Front half of a drone's tilting camera case; 100,000 a year. Origin: case centre on the joint with the rear half; x toward the arm, y up, z forward.

- Rear half: screw wells at (14, ±13.5) and (-14, -13.5) reach z = 4; their collars, 2.9 mm inside, go on to z = 5 round the ends of this half's bosses.
- Fixed axle along x at y = 3: 10 mm land from x = 18.3 to 23.1, between an 11.8 mm shoulder outboard and an 11.8 mm flange, 1 mm thick, inboard, which hold the case along x; 7 mm land further inboard to x = -1.7. Clutch ring at x = -4 needs a 6.4 mm seat.
- At 90 degrees of tilt the axle's stop lug points forward, 7.5 mm long, top face at y = 5, x = 16.2 to 18.2.
- Lens module: 8.5 mm square base, its back at z = 16.4 on a foam pad glued to this half, 4.5 mm ribbon to one side; must not rotate. Round black bezel, 30.1 mm, front at z = 24.9, screws at y = ±10.5.
- Side cap: 27 mm body, 28 mm flange with flats at y = ±13.5, x = -25.3 to -24.3.
- Cable grommet: 3.2 mm groove, x = -11.3, top wall.
- Antenna lead, 0.8 mm: lies along the joint at y = 20, x = -2.5 to 4, in a hump on the top wall.

A bad landing can put 1.6 N on the front edge.

Most neighbours lie across the joint, so this half carries half of each seat and simply closes over them. It is an ABS moulding with 1 mm walls, painted silver.

The case is 39 x 38 mm with 5.5 mm corners. Half-round seats with 0.2 mm of running clearance ride on both lands of the axle, about 20 mm apart, so a push on the lens goes into the axle. A third rib squeezes the clutch ring. Another rib meets the stop lug at 90 degrees.

In front a barrel of about 32 mm protects the lens and takes the bezel. The wall behind it is open except for a bridge 10.8 mm wide. On the bridge a square fence, 2.2 mm high, keeps the module from turning; a gap lets the ribbon out. The bezel's two screws pass through the bridge.

Three bosses end at z = 4, with deep pilot holes against sink marks. Two tabs reach 2.5 mm into the rear half and line up the rims. A groove rib holds the side cap's flange.

CAD program (FreeCAD, mm):

```python
"""Camera front. CAMERA_X, NECK_X, LAND_X, CLUTCH_X and CAMERA_WALL_X count from the craft's middle, which lies at x = -2; the other constants along x count from the case's centre."""

import math
import FreeCAD as App
import Part
from FreeCAD import Vector

CASE_WALL = 1
DRAFT = 1
RIB_DRAFT = 0.6
CORNER_R = 0.5
PLAY = 0.1
LEAD_IN = 0.3
SHORT_SCREW = 4
PILOT_D, CLEAR_D = 1.1, 1.6
BOSS_D = 2.8
NECK_D, NECK_X, AXLE_D = 13.7, 25, 11.8
JOURNAL_D = 10
AXLE_TIP_D = 7
LAND_X = 2.3
LAND_W = 1.2
RUNNING = 0.2
STOP_LUG = (7.5, 2)  # its reach from the axis, and its width: it meets a rib at each end of the tilt
CLUTCH_X = -2
CLUTCH_RING = (4, 1.5)
CLUTCH_SQUEEZE = 0.2
CLUTCH_BORE = CLUTCH_RING[0] + 2 * CLUTCH_RING[1] * (1 - CLUTCH_SQUEEZE)
CAMERA_X, CAMERA_DOWN, CAMERA_SIZE, CAMERA_R = 2, 3, (39, 38, 31.4), 5.5
HUMP_X, HUMP_H, HUMP_HALF = (-8, 6), 3.5, 4.3
SIDE_D = 30.2
SIDE_X = -26.5
SIDE_CAP_D = 27
BARREL_D, BARREL_LONG, BARREL_BORE = 32.4, 9.6, 30.3
FACE_SCREW_Y = 10.5
LENS_BASE = 8.5
LENS_POCKET_H = 2.2
RIBBON_W = 4.5
GROMMET_X = -11.3
GROMMET_HOLE = 3.2
CAMERA_SCREWS = [(sx * (CAMERA_SIZE[0] / 2 - CAMERA_R), sy * (CAMERA_SIZE[1] / 2 - CAMERA_R)) for sx, sy in ((1, 1), (1, -1), (-1, -1))]
CAMERA_JOINT = 4  # the rear half's screw wells reach so far into the front half
CAMERA_TAB_X, CAMERA_TAB_H = 8.5, 2.5  # the front half's tabs line up the rims
CAMERA_HALF = CAMERA_SIZE[2] / 2
CAMERA_WALL_X = CAMERA_X + CAMERA_SIZE[0] / 2 - CASE_WALL


def pillars(places, d, start, end, taper=RIB_DRAFT):
    """Round bosses, pegs or holes with draft: d across at their end, and wider toward their start."""
    length = abs(end - start)
    foot_r = d / 2 + length * math.tan(math.radians(taper))
    way = Vector(0, 0, 1 if end > start else -1)
    return Part.makeCompound([Part.makeCone(foot_r, d / 2, length, Vector(x, y, start), way) for x, y in places])


def pilots(places, start, end):
    """Deep pilot holes, upward: straight where the screw cuts its thread, and with draft beyond."""
    holes = []
    bend = start + SHORT_SCREW
    end_r = PILOT_D / 2 - (end - bend) * math.tan(math.radians(RIB_DRAFT))
    for x, y in places:
        thread = Part.makeCylinder(PILOT_D / 2, SHORT_SCREW, Vector(x, y, start))
        holes.append(thread.fuse(Part.makeCone(PILOT_D / 2, end_r, end - bend, Vector(x, y, bend))))
    return Part.makeCompound(holes)


def outline(x0, x1, y0, y1, z, radius=0):
    """A rectangle at a height, its corners rounded if given a radius."""
    if not radius:
        return Part.makePolygon([Vector(x0, y0, z), Vector(x1, y0, z), Vector(x1, y1, z), Vector(x0, y1, z), Vector(x0, y0, z)])
    centres = (
        (x1 - radius, y1 - radius, 0),
        (x0 + radius, y1 - radius, 90),
        (x0 + radius, y0 + radius, 180),
        (x1 - radius, y0 + radius, 270),
    )
    arcs = [Part.makeCircle(radius, Vector(x, y, z), Vector(0, 0, 1), angle, angle + 90) for x, y, angle in centres]
    edges = []
    for i, arc in enumerate(arcs):
        edges += [Part.makeLine(arcs[i - 1].Vertexes[-1].Point, arc.Vertexes[0].Point), arc]
    return Part.Wire(edges)


def block(xs, ys, start, end, taper=RIB_DRAFT, radius=0):
    """A rib or pad with draft: it spans xs and ys at its start, and narrows toward its end."""
    (x0, x1), (y0, y1) = sorted(xs), sorted(ys)
    slope = abs(end - start) * math.tan(math.radians(taper))
    foot = outline(x0, x1, y0, y1, start, radius)
    tip = outline(x0 + slope, x1 - slope, y0 + slope, y1 - slope, end, radius - slope if radius else 0)
    return Part.makeLoft([foot, tip], True, True)


def about(middle, size):
    return middle - size / 2, middle + size / 2


def half_drum(xs, y, d, taper=RIB_DRAFT):
    """The upper half of a drum that lies along x, its ends drafted."""
    drum = Part.makeCylinder(d / 2, abs(xs[1] - xs[0]) + 2, Vector(min(xs) - 1, y, 0), Vector(1, 0, 0))
    return block(xs, about(y, d + 2), 0, d / 2 + 1, taper).common(drum)


def camera_outside(inset=0):
    """Half the camera's box, about its middle, with the hump for the antenna and the first step of the side drum."""
    wide, high = (size - 2 * inset for size in CAMERA_SIZE[:2])
    top = CAMERA_HALF - inset
    box = block(about(0, wide), about(0, high), 0, top, radius=CAMERA_R - inset)
    box = box.makeFillet(max(1.2 - inset, CORNER_R), [e for e in box.Edges if e.CenterOfMass.z > top - 0.01])
    hump = block((HUMP_X[0] + inset, HUMP_X[1] - inset), (high / 2 - 2, high / 2 + HUMP_H), 0, HUMP_HALF - inset, radius=1.3 - inset)
    drum = half_drum((SIDE_X + inset, 4 - CAMERA_SIZE[0] / 2), 0, SIDE_D - 2 * inset)
    return box.fuse(hump).fuse(drum).removeSplitter()


def neck(x0, x1, d):
    """Half a step of the camera's neck, between two stations of the tilt axis."""
    return half_drum((x0 - CAMERA_X, x1 - CAMERA_X), CAMERA_DOWN, d)


def camera_notches():
    """Halves of the holes for the side cap, the axle's outer land and the grommet."""
    grommet = half_drum((-2, 1), 0, GROMMET_HOLE, 0)
    grommet.rotate(Vector(0, 0, 0), Vector(0, 0, 1), 90)
    grommet.translate(Vector(GROMMET_X, CAMERA_SIZE[1] / 2, 0))
    return [
        half_drum((SIDE_X - 1, SIDE_X + CASE_WALL + 0.3), 0, SIDE_CAP_D + 0.2, 0),
        neck(CAMERA_WALL_X - 1, NECK_X + 1, JOURNAL_D + RUNNING),
        grommet,
    ]


def camera_ribs():
    """The inner bearing, the clutch's seat and one tilt stop. In the rear half they stand on the back wall; here the first two stand on the bridge behind the lens, and the stop on the front wall beside the barrel."""
    foot, lug = CAMERA_HALF - CASE_WALL / 2, STOP_LUG[1]
    ribs = []
    for x, thick, bore in ((LAND_X, LAND_W, AXLE_TIP_D + RUNNING), (CLUTCH_X, CLUTCH_RING[1], CLUTCH_BORE)):
        rib = block(about(x - CAMERA_X, thick + 0.1), about(CAMERA_DOWN, AXLE_TIP_D + 2.6), foot, 0)
        ribs.append(rib.cut(neck(x - 1.5, x + 1.5, bore)))
    xs = CAMERA_WALL_X - CAMERA_X - 2.3, CAMERA_WALL_X - CAMERA_X + CASE_WALL / 2
    ribs.append(block(xs, (CAMERA_DOWN + lug - 0.05, CAMERA_DOWN + lug + CASE_WALL), foot, AXLE_D / 2))
    return ribs


pocket, joint, bridge = LENS_BASE + PLAY, CAMERA_JOINT, LENS_BASE + PLAY + 2 * CASE_WALL + 0.2

inside = pillars(CAMERA_SCREWS, BOSS_D, CAMERA_HALF, joint)
groove = SIDE_X + CASE_WALL + 1.2  # a rib and two flats hold the side cap's flange
holders = [block((groove, groove + 1.2), about(0, SIDE_D), SIDE_D / 2, 0).cut(half_drum((SIDE_X, 0), 0, SIDE_CAP_D - 1))]
for hand in (1, -1):
    holders.append(block((SIDE_X, groove + 0.5), (hand * (SIDE_CAP_D / 2 + 0.05), hand * SIDE_D / 2), 6, 0))
inside = inside.multiFuse(holders + camera_ribs()).removeSplitter()

half = camera_outside().fuse(neck(CAMERA_WALL_X + 0.3, NECK_X, NECK_D)).removeSplitter()
half = half.cut(camera_outside(CASE_WALL).cut(inside))
for notch in camera_notches():
    half = half.cut(notch)

for hand in (1, -1):  # a rib on the top and the bottom wall ends in a tab
    x, wall = hand * CAMERA_TAB_X, CAMERA_SIZE[1] / 2 - CASE_WALL
    half = half.fuse(block(about(x, 1.3), (hand * (wall - 2), hand * (wall + 0.3)), CAMERA_HALF - CASE_WALL / 2, 0))
    half = half.fuse(block(about(x, 0.95), (hand * (wall - 1.8), hand * (wall - PLAY)), 0, -CAMERA_TAB_H, 3))

half = half.fuse(pillars([(0, 0)], BARREL_D - 0.2, CAMERA_HALF, CAMERA_HALF + BARREL_LONG, DRAFT)).removeSplitter()
half = half.cut(pillars([(0, 0)], BARREL_BORE - 0.2, CAMERA_HALF + BARREL_LONG, CAMERA_HALF, DRAFT)).removeSplitter()
barrel_roots = [
    e for e in half.Edges
    if isinstance(e.Curve, Part.Circle)
    and abs(e.CenterOfMass.z - CAMERA_HALF) < 0.01
    and e.Curve.Radius > BARREL_BORE / 2 - 1
]
half = half.makeFillet(CORNER_R, barrel_roots)

# the wall inside the barrel is open but for a bridge
floor = CAMERA_HALF - CASE_WALL
opening = Part.makeCylinder(BARREL_BORE / 2 - 1, CASE_WALL, Vector(0, 0, floor))
opening = opening.cut(Part.makeBox(bridge, BARREL_D, CASE_WALL, Vector(-bridge / 2, -BARREL_D / 2, floor)))
half = half.cut(opening)
for hand in (1, -1):
    half = half.cut(Part.makeCylinder(CLEAR_D / 2, CASE_WALL, Vector(0, hand * FACE_SCREW_Y, floor)))

# a square pocket clocks the image sensor; its ribbon leaves by a gap
fence_top = CAMERA_HALF + LENS_POCKET_H
fence = block(about(0, bridge - 0.2), about(0, bridge - 0.2), CAMERA_HALF, fence_top)
fence = fence.cut(block(about(0, pocket + 0.05), about(0, pocket + 0.05), fence_top, CAMERA_HALF))
fence = fence.cut(block((-bridge, 0), about(0, RIBBON_W + 0.5), fence_top, CAMERA_HALF)).removeSplitter()
pocket_rim = [
    e for e in fence.Edges
    if e.CenterOfMass.z > fence_top - 0.01
    and max(abs(e.CenterOfMass.x), abs(e.CenterOfMass.y)) < pocket / 2 + 0.1
]
fence = fence.makeChamfer(LEAD_IN, pocket_rim)
half = half.fuse(fence).removeSplitter()

half = half.cut(pilots(CAMERA_SCREWS, joint, CAMERA_HALF - CASE_WALL - 0.3))

result = half.removeSplitter()
Part.show(result)
```
